- 240 a year, for a driverless tug that hooks carts from below.
- The pin rises 50 mm, through the deck and into a socket in the cart, and pulls or pushes the cart with it.
- Datum: top face of the block that carries the pin and moves with it.
- Block: 20 mm high, 20 mm bore; an M8 x 20 screw comes up from below, through a steel disc 37 mm across and 6 mm thick that bears on the block's underside.
- Bush, fixed: bore 30.08, 50 long. Its top is 117 above the datum with the pin down, 67 with it up.
- Deck surface: 132 above the datum with the pin down. Nothing may stand out of it.
- Cart's plate, pin up: 102 to 114 above the datum, with a socket for a 30 mm pin.
- Load: 470 N in normal towing, 3 kN in a shock, sideways at the plate.
- The cart may stand a few millimetres off, and dust gets in.

The pin slides in a bush, takes shocks and works in dust, so it needs a hard, ground surface. Hardened 30 mm shafting comes that way, and only the ends are machined.

It stands 131 mm above its shoulder, which leaves the tip 1 mm under the deck when down. Up, it passes the cart's plate by 17 mm. A 3 mm chamfer leads it into a socket that is slightly off.

In a shock, 3 kN acts 41 mm above the bush: 123 N m, or 46 MPa in the full section.

The lower end is turned to a 20 mm neck, through the hard skin into the soft core, where an M8 thread can be tapped 18 mm deep. The neck is 19.5 mm long in a 20 mm block, so the screw pulls the shoulder down tight.

The part in OpenSCAD (millimetres):

```openscad
// Tow pin. Its shoulder, z = 0, stands on the block, and a screw draws it down.

$fn = 96;
eps = 0.01;

PITCH = 1.25;  // M8
LEAD_IN = 0.5;
PIN_D = 30;
PIN_TOP = 229;
PIN_CHAMFERS = [1, 3];
PIN_NECK = [20, 19.5];
PIN_THREAD = 18;
BLOCK_Z = 78;
BLOCK_H = 20;
PIN_L = PIN_TOP - BLOCK_Z - BLOCK_H;  // above its shoulder

// A hole up from z = 0.
module bore(d, depth) {
    translate([0, 0, -eps])
        cylinder(d = d, h = depth + eps);
}

// Blind thread, with the tap drill's hole three pitches deeper.
module tapped(d, pitch, depth) {
    bore(d, depth);
    bore(round((d - pitch) * 10) / 10, depth + 3 * pitch);
}

// A half section of (radius, z) points, ready to revolve about z.
module pin_profile() {
    pin = PIN_D / 2;
    neck = (PIN_NECK[0] - 0.04) / 2;
    foot = -PIN_NECK[1];
    lead = PIN_CHAMFERS[0];
    tip = PIN_CHAMFERS[1];
    polygon([
        [0, foot],
        [neck - lead, foot],
        [neck, foot + lead],
        [neck, 0],
        [pin - LEAD_IN, 0],
        [pin, LEAD_IN],
        [pin, PIN_L - tip],
        [pin - tip, PIN_L],
        [0, PIN_L]
    ]);
}

difference() {
    rotate_extrude() pin_profile();
    translate([0, 0, -PIN_NECK[1]])
        tapped(8, PITCH, PIN_THREAD);
}
```
